When the lock of these hose pliers is lifted, the handles must spread by themselves, and at all other times the lock's pawl must be pressed into its teeth. One spring does both. Datum: main pivot axis, X towards the jaws, Z = 0 the tool's mid-plane, tool shut.

- Seat: a collar of 11 mm diameter on the pivot, free from Z = 4.1 to 10.5.
- One end bears inside the lower handle's channel, on its back at (−87, −34).
- The other end engages a 2.4 mm notch in the pawl at (−73, 24). The pawl is 9.6 mm wide, centred on Z = 0, in a channel 11 mm wide inside.
- Rivet heads beside the arms reach Z = 5.1.
- The levers open 24.3°, and some force must remain there.
- At most 60 N at the notch, or the thumb release becomes too stiff.
- 50,000 a year; oil and damp.

Both ends lie far behind the pivot and move apart as the tool opens, so a torsion spring round the collar suits: a coil of nearly one and a half turns with two long legs, all in one run of 2 mm spring wire.

The coil is 11.6 mm inside with the tool shut, when it is wound tightest, so it never grips the 11 mm collar. The lower leg leaves it at Z = 6.4 and clears the rivet heads by about 0.3 mm. Both legs then drop towards the mid-plane. One ends as a foot along the channel's back, the other as a hook through the pawl's notch. The hook's bend takes up the upper half of the pawl's width, so it presses only on the lower half, below Z = 0.

It is wound up 40° when shut, so about 15° remains at full opening. The program draws it wound up; it must be formed with its ends 40° further apart about the pivot, or it has no force. The coil must be formed wider too, about 12.2 mm inside: it takes up roughly half of the 40°, which narrows it by some 0.6 mm, and if formed at 11.6 mm it would close onto the collar. With some 118 mm of effective wire the torque is about 1 N·m (EIθ/L), or 13 N at the notch; this is to be tested. The tightest bends have a 4 mm radius, two wire diameters, for the wire former. The finish is black.

The part in FreeCAD (millimetres):

```python
"""Spring, drawn as it sits in the shut tool, wound up 40 degrees; this is not its free shape."""

import FreeCAD as App
import Part
from FreeCAD import Vector
from math import acos, atan2, cos, degrees, hypot, radians, sin, tan

pawl_at, pawl_angle = Vector(-85, 28, 0), 108
pawl_place = App.Placement(pawl_at, App.Rotation(Vector(0, 0, 1), pawl_angle))
hook_at, hook_d = Vector(-7.5, -10.2, 0), 2.4  # notch that the spring's hook presses into
wire_d, coil_r, coil_pitch, coil_z = 2, 6.8, 2.1, 6.4
leg_bow, leg_radii = Vector(-34, 16.5, 0), (70, 12, 4, 4)
coil_leave = degrees(atan2(leg_bow.y, leg_bow.x) - acos(coil_r / hypot(leg_bow.x, leg_bow.y)))
coil_angle = 360 + 2 * coil_leave
coil_top = coil_z + coil_pitch * coil_angle / 360
hook = pawl_place.multVec(hook_at) + Vector(0, (hook_d - wire_d) / 2, 0)
bar_leg_corners = [(leg_bow.x, -leg_bow.y, coil_z), (-62, -14.5, coil_z), (-75.5, -15.4, 3.1), (-81, -32.7, 1.5), (-87, -33.1, 1.5)]  # foot in the channel
pawl_leg_corners = [(leg_bow.x, leg_bow.y, coil_top), (-59, 14.3, coil_top), (-70.5, 12.6, 4), (hook.x, hook.y, 4), (hook.x, hook.y, -5)]  # hook in the pawl


def coil_point(t):
    """Point on the coil, from t = 0 at the bar-side leg to t = 1 at the pawl-side leg."""
    angle = radians(coil_angle * t - coil_leave)
    return Vector(coil_r * cos(angle), coil_r * sin(angle), coil_z + (coil_top - coil_z) * t)


def bent_wire(points, radii):
    """Edges of a polyline in space with an arc at each inner corner."""
    edges, start = [], points[0]
    for before, corner, after, radius in zip(points, points[1:], points[2:], radii):
        back, ahead = (before - corner).normalize(), (after - corner).normalize()
        half = back.getAngle(ahead) / 2
        arc_start = corner + back * (radius / tan(half))
        arc_middle = corner + (back + ahead).normalize() * (radius / sin(half) - radius)
        arc_end = corner + ahead * (radius / tan(half))
        edges.append(Part.LineSegment(start, arc_start).toShape())
        edges.append(Part.Arc(arc_start, arc_middle, arc_end).toShape())
        start = arc_end
    return edges + [Part.LineSegment(start, points[-1]).toShape()]


def smooth_curve(points, start_tangent, end_tangent):
    """Cubic spline through the points, with the given unit tangents at its ends."""
    knots = [0.0]
    for a, b in zip(points, points[1:]):
        knots.append(knots[-1] + (b - a).Length)
    second = points[0] + start_tangent * ((knots[1] - knots[0]) / 3)
    last_but_one = points[-1] - end_tangent * ((knots[-1] - knots[-2]) / 3)
    poles = [points[0], second] + points[1:-1] + [last_but_one, points[-1]]
    curve = Part.BSplineCurve()
    curve.buildFromPolesMultsKnots(poles, [4] + [1] * (len(points) - 2) + [4], knots, False, 3)
    # shift the inner poles until the curve runs through the points
    for _ in range(30):
        for k in range(1, len(points) - 1):
            miss = points[k] - curve.value(knots[k])
            curve.setPole(k + 2, curve.getPole(k + 2) + miss * 1.5)
    return curve


coil_points = [coil_point(k / 24) for k in range(25)]
bar_leg = [Vector(*p) for p in reversed(bar_leg_corners)] + [coil_points[0]]
pawl_leg = [coil_points[-1]] + [Vector(*p) for p in pawl_leg_corners]
coil = smooth_curve(
    coil_points,
    (bar_leg[-1] - bar_leg[-2]).normalize(),
    (pawl_leg[1] - pawl_leg[0]).normalize(),
).toShape()
path = Part.Wire(bent_wire(bar_leg, leg_radii[::-1]) + [coil] + bent_wire(pawl_leg, leg_radii))

profile = Part.Wire(Part.makeCircle(wire_d / 2, bar_leg[0], bar_leg[1] - bar_leg[0]))
result = path.makePipeShell([profile], True, False)
Part.show(result)
```
